- Job: carry torque from the spindle of an air-driven rivet nut gun to the socket of an M5 cap screw. It stays in the exchangeable head when that is pulled off.
- Datum: top of the screw head. Distances run back.
- Screw: hexagon socket 4 mm across flats, 2.75 mm deep.
- Head: 16.5 mm bore as far as 15 mm. A wire ring from 12.3 to 13.3 mm, 15.5 mm inside, has to keep the driver in.
- Spindle: a tang 6 mm wide and 7 mm long with 1 mm chamfers. Its tip is at 16.2 mm and its shoulder at 23.2 mm. The gun's bore there is 17 mm.
- The tang must find its place when a head is pushed in, with at most a turn of the screw by hand.
- Torque: 5 N m at each of up to 500 nuts a shift, ending in a stall. On full air the screw twists off at 10 N m.
- Yearly need: 4,000.

The bit is the weak point. It has to enter a 4 mm socket, so it is 3.94 mm across flats, and at 10 N m it sees about 10,000 / (0.188 × 3.94³) = 870 N/mm² in shear. That calls for a hard steel that also stands the jolt of every stall: S7, turned, milled and hardened to 54 HRC.

The bit is 2.6 mm long, short of the 2.75 mm socket's floor, so the driver's flat face rests on the screw head. In a screw with the standard's least depth, 2.5 mm, the bit bottoms first, which the 0.2 mm of play behind the driver allows.

The front body is 16.3 mm across and runs in the head's bore with 0.1 mm a side. At 11.8 mm it steps down to 14.4 mm. The smaller end passes through the wire ring, and the shoulder catches on it.

The rear is a fork with a slot 6.2 mm wide and 7.6 mm deep, so the tang does not bottom. Its mouth is chamfered out to 8.2 mm, which lets a slightly turned tang slip in. The slot's corners are rounded to 0.8 mm.

CAD program (CadQuery, mm):

```python
"""Driver."""

import math

import cadquery as cq

FLOAT = 0.2
WIRE_D = 1
MANDREL_D = 5
X_THRUST = -79
X_HEAD_RING = -55.2
THRUST_WASHER_T = 1
CAGE_T = 2
THRUST_PLATE_T = 3
X_MANDREL = X_THRUST + THRUST_WASHER_T + CAGE_T + THRUST_PLATE_T
X_DRIVER = X_MANDREL + MANDREL_D
DRIVER_D, DRIVER_LENGTH, BIT_AF, BIT_LENGTH = 16.3, 23, 3.94, 2.6
FORK_D, FORK_DEPTH, FORK_ROOT, FORK_LEAD = 14.4, 7.6, 0.8, 1  # fork and tang are chamfered to find each other
TANG_W = 6

DRIVER_SHOULDER = X_HEAD_RING - WIRE_D - X_DRIVER
EDGE = 0.5
BIT_R = 1.2 * BIT_AF / 2

driver = (
    cq.Workplane("XZ")
    .polyline([
        (0, -BIT_LENGTH),
        (BIT_R - EDGE, -BIT_LENGTH),
        (BIT_R, -BIT_LENGTH + EDGE),
        (BIT_R, 0),
        (DRIVER_D / 2 - EDGE, 0),
        (DRIVER_D / 2, EDGE),
        (DRIVER_D / 2, DRIVER_SHOULDER),
        (FORK_D / 2, DRIVER_SHOULDER),
        (FORK_D / 2, DRIVER_LENGTH - EDGE),
        (FORK_D / 2 - EDGE, DRIVER_LENGTH),
        (0, DRIVER_LENGTH),
    ])
    .close()
    .revolve(360, (0, 0, 0), (0, 1, 0))
)

# hexagon bit
flats = (
    cq.Workplane("XY", origin=(0, 0, -BIT_LENGTH))
    .circle(DRIVER_D)
    .polygon(6, BIT_AF / math.cos(math.pi / 6))
    .extrude(BIT_LENGTH)
)

# fork slot with rounded roots and a chamfered mouth
slot = (
    cq.Workplane("YZ", origin=(0, 0, DRIVER_LENGTH))
    .rect(TANG_W + FLOAT, 2 * FORK_DEPTH)
    .extrude(DRIVER_D, both=True)
    .edges("|X")
    .fillet(FORK_ROOT)
)
lead = (
    cq.Workplane("YZ", origin=(0, 0, DRIVER_LENGTH))
    .polygon(4, TANG_W + FLOAT + 2 * FORK_LEAD)
    .extrude(DRIVER_D, both=True)
)

result = driver.cut(flats).cut(slot).cut(lead)
```
